Eight coils are wound straight onto a stepper motor's stator. At each end of the stack, one insulator must keep the wire off the steel and hold the end turns. Heights run from the stack's end.

- Poles: eight, 11 mm wide, the first on the x axis. Winding slots run from 30.4 to 36.5 mm from the axis along a pole, with mouths 2.8 mm wide.
- Slot film stands 2.5 mm out of the stack.
- Coils: 1.0 mm wire, end turns up to 7.9 mm high.
- Location: two 1.7 mm holes in the stack, on the x axis, 36.6 mm out.
- At one end, a ring-shaped board lies at 8.4 mm. It has 1.6 mm notches centred 39.1 mm out, at 22.5, 157.5 and 247.5 degrees.
- Room: 10 mm high, inside an octagon 76 mm over flats. An earthed ring 56 mm across passes through the middle.
- Creepage 2.5 mm at 250 V; class F, 155 °C.
- 10,000 a year, the same at both ends.

Class F heat and wire tension point to glass-filled PPS, and 10,000 pieces a year pay for an injection mould.

The floor is 2.5 mm thick, which is the creepage asked for and brings it level with the slot film. Over each pole lies a trough 6.3 mm wide. An inner lip and an outer rim rise to 8.4 mm on either side, so the end turns cannot slide toward the rotor or off the stack. The slot openings are 0.1 mm larger than the steel's on each side, to let the film pass.

Two tapered pins of 1.6 mm find the holes in the stack. At the octagon's corners stand eight posts; three carry 1.3 mm pegs, 1.2 mm high, that place the board. The pegs reach 9.6 mm and so still fit the 10 mm of room at the end without a board, which lets one mould serve both ends.

The mould parts at the floor of the troughs, and the walls above lean by 0.5 degrees.

The model, in build123d:

```python
"""Insulator. z = 0 lies on the stack's end. Lips and rim keep the coil ends."""

import math
from build123d import *

ROTOR_D, AIR_GAP = 54, 0.1
BORE_D = ROTOR_D + 2 * AIR_GAP
POLES = 8
HALF_POLE = 180 / POLES
POLE_W = 11
SHOE = 30.4
YOKE = 36.5
MOUTH_W, SHOE_TIP = 2.8, 29.5  # passes a 2.4 winding needle; the tips: from the axis along a slot
CREEPAGE = 2.5
MOULD_DRAFT = 0.5
END_T, RIM_H, RIM_OUT, LIP_IN, OPENING_PLAY = CREEPAGE, 8.4, 37.6, 28.4, 0.1
PIN_D = 1.6
PIN_L = 2.5
PIN_AT = 36.6
POST_D, POST_AT, PEG_D, PEG_H, PEG_ANGLES = 2.6, 39.1, 1.3, 1.2, (22.5, 157.5, 247.5)
COIL_AT = (SHOE + YOKE) / 2
ON_BASE = (Align.CENTER, Align.CENTER, Align.MIN)
HANGING = (Align.CENTER, Align.CENTER, Align.MAX)


def polar(radius, degrees):
    return radius * math.cos(math.radians(degrees)), radius * math.sin(math.radians(degrees))


def turned(x, y, degrees):
    return polar(math.hypot(x, y), degrees + math.degrees(math.atan2(y, x)))


def circle_of(radius, count, first=0):
    return [polar(radius, first + 360 / count * k) for k in range(count)]


def at_height(points, z):
    return [(x, y, z) for x, y in points]


PINS = circle_of(PIN_AT, 2)


def drafted(sketch, amount, angle):
    """The sketch, which lies across z, drawn out along z with sides that lean in by angle."""
    solids = []
    for face in sketch.faces():
        prism = Solid.extrude(face, (0, 0, amount))
        sides = [f for f in prism.faces() if f.bounding_box().size.Z > abs(amount) / 2]
        solids.append(prism.draft(sides, Plane((0, 0, face.center().Z), z_dir=(0, 0, amount)), angle))
    return solids


def octagon(z, flat, radius=0):
    """Its flats face the eight poles."""
    with BuildSketch(Plane.XY.offset(z)) as shape:
        RegularPolygon(flat, POLES, major_radius=False, rotation=HALF_POLE)
        if radius:
            fillet(shape.vertices(), radius)
    return shape.sketch


def slot_corners(inset=0):
    """One winding slot, about the x axis: the corners on its +y side, from the shoe's tip out to the yoke."""
    at_pole = [turned(along, -POLE_W / 2 - inset, HALF_POLE) for along in (SHOE + inset, YOKE - inset)]
    return [(SHOE_TIP + inset, MOUTH_W / 2), *at_pole, ((YOKE - inset) / math.cos(math.radians(HALF_POLE)), 0)]


def winding_slots(inset=0, radius=0):
    """All eight, with their mouths."""
    side = [(BORE_D / 2 - 1, MOUTH_W / 2), *slot_corners(inset)]
    with BuildSketch() as slot:
        Polygon(*[(x, -y) for x, y in side[:-1]], *side[::-1], align=None)
        if radius:
            fillet([v for v in slot.vertices() if abs(v.Y) > MOUTH_W or abs(v.Y) < 0.01], radius)
    with BuildSketch() as slots:
        with PolarLocations(0, POLES, HALF_POLE):
            add(slot.sketch)
    return slots.sketch


with BuildSketch() as plan:
    add(octagon(0, RIM_OUT))
    Circle(LIP_IN, mode=Mode.SUBTRACT)
    add(winding_slots(-OPENING_PLAY), mode=Mode.SUBTRACT)
with BuildSketch(Plane.XY.offset(END_T)) as walls:
    add(plan.sketch)
    with PolarLocations(COIL_AT, POLES):
        Rectangle(YOKE - SHOE + 2 * OPENING_PLAY, POLE_W, mode=Mode.SUBTRACT)
with BuildPart() as insulator:
    extrude(plan.sketch, amount=END_T)
    add(drafted(walls.sketch, RIM_H - END_T, MOULD_DRAFT))
    with Locations(*at_height(circle_of(POST_AT, POLES, HALF_POLE), END_T)):
        Cone(POST_D / 2, POST_D / 2 - 0.1, RIM_H - END_T, align=ON_BASE)
    with Locations(*[(*polar(POST_AT, angle), RIM_H) for angle in PEG_ANGLES]):
        Cone(PEG_D / 2, PEG_D / 2 - 0.1, PEG_H, align=ON_BASE)
    with Locations(*PINS):
        Cone(PIN_D / 2 - 0.2, PIN_D / 2, PIN_L, align=HANGING)

result = insulator.part
```
